A robot vacuum's brush motor needs a pulley for its toothed belt. Take the motor's mounting face as z = 0, with the shaft pointing up.

- Shaft: knurled, 2.3 mm across, ends at z 12. The pulley has to stay on it for life.
- Belt: GT2, 2 mm pitch, 6 wide, 110 long, at z 9.35 to 15.35. The other wheel has 44 grooves and no flanges, at 23.3 mm.
- Below: a plate up to z 2. Two screw heads reach z 4.1 and come within 5.5 mm of the axis.
- Above: a cover at z 15.9. Around: 11 mm radius is free.
- 9,500 rpm; belt pull up to 6.3 N when the roller jams.
- One in each of 100,000 robots a year.

A belt of 110 on 44 grooves at these centres leaves 16 grooves for the motor. The teeth are 6.3 wide, from z 9.2 to 15.5. Since the other wheel has no flanges, this one guides the belt: a flange 13 across stands below it, and the cover limits it above. With only one flange, the grooves draw freely from the mould.

The belt runs mostly beyond the shaft's end, so the grip has to be found lower down. A hub 6 across reaches down to z 3.7, between the screw heads, and gives a bore 8.3 long. At 2.25 it is 0.05 tighter than the shaft, whose knurl bites into the acetal. The bore is blind: the shaft bottoms at z 12, which sets the pulley's height in assembly without a gauge.

Above the shaft's end a floor of 1.2 remains, and the rest is hollowed to 4.6 across so that the toothed part doesn't sink.

The part in build123d (millimetres):

```python
"""Motor pulley. Here z = 0 is the lower end of the teeth, 9.2 above the motor's mounting face."""

import math
from build123d import *

ADD = Mode.ADD
CUT = Mode.SUBTRACT
DRAFT, FINE_DRAFT, SHUT_DRAFT = 1, 0.6, 3  # walls; ribs and bores; steel that shuts on steel
LEAD_IN = 0.4
ORIGIN = [(0, 0)]
BELT_PITCH, BELT_W, BELT_Z = 2, 6, 9.2  # GT2, 55 teeth
SMALL_PULLEY = 16
ROLLER_SHAFT = 12


def lean(height, angle=SHUT_DRAFT):
    return height * math.tan(math.radians(angle))


def drafted(outline, z0, z1, mode=ADD, angle=DRAFT):
    """Stands the outline at z0 and narrows it toward z1; a negative angle widens it."""
    solids = []
    for face in outline.faces():
        solid = Solid.extrude(face, (0, 0, abs(z1 - z0)))
        if angle:
            solid = solid.draft([f for f in solid.faces() if abs(f.normal_at().Z) < 0.5], Plane.XY, angle)
        solids.append(Pos(0, 0, z0) * (solid if z1 > z0 else solid.mirror(Plane.XY)))
    add(solids, mode=mode)


def posts(places, d, z0, z1, mode=ADD, angle=FINE_DRAFT):
    """Round posts or holes, d across at z0 and narrowing toward z1."""
    height, way = abs(z1 - z0), (0, 0, math.copysign(1, z1 - z0))
    planes = [Plane((x, y, z0), x_dir=(1, 0, 0), z_dir=way) for x, y in places]
    add([Solid.make_cone(d / 2, d / 2 - lean(height, angle), height, p) if angle else Solid.make_cylinder(d / 2, height, p) for p in planes], mode=mode)


def post(d, z0, z1, mode=ADD, angle=FINE_DRAFT):
    posts([(0, 0)], d, z0, z1, mode, angle)


def lead_ins(places, d, mouth, inward, size=LEAD_IN):
    """Chamfers at the mouths of bores that run up (1) or down (-1) from there."""
    posts(places, d + 2 * size, mouth, mouth + inward * (size + 0.1), CUT, 45)


def pitch_radius(teeth):
    return teeth * BELT_PITCH / (2 * math.pi)


def pulley_outline(teeth):
    """Grooves for a round-tooth belt of 2 mm pitch (GT2)."""
    r = pitch_radius(teeth) - 0.254
    with BuildSketch() as outline:
        Circle(r)
        with PolarLocations(r - 0.15, teeth):
            Circle(0.62, mode=CUT)
    return outline.sketch


with BuildPart() as pulley:
    drafted(pulley_outline(SMALL_PULLEY), 0, BELT_W + 0.3, angle=0)
    post(13, 0, -0.9)
    post(6, -0.9, -5.5)
    post(2.25, -5.5, ROLLER_SHAFT - BELT_Z, CUT, 0)  # the shaft bottoms in it
    lead_ins(ORIGIN, 2.25, -5.5, 1)
    post(4.6, BELT_W + 0.3, ROLLER_SHAFT - BELT_Z + 1.2, CUT)

result = pulley.part
```
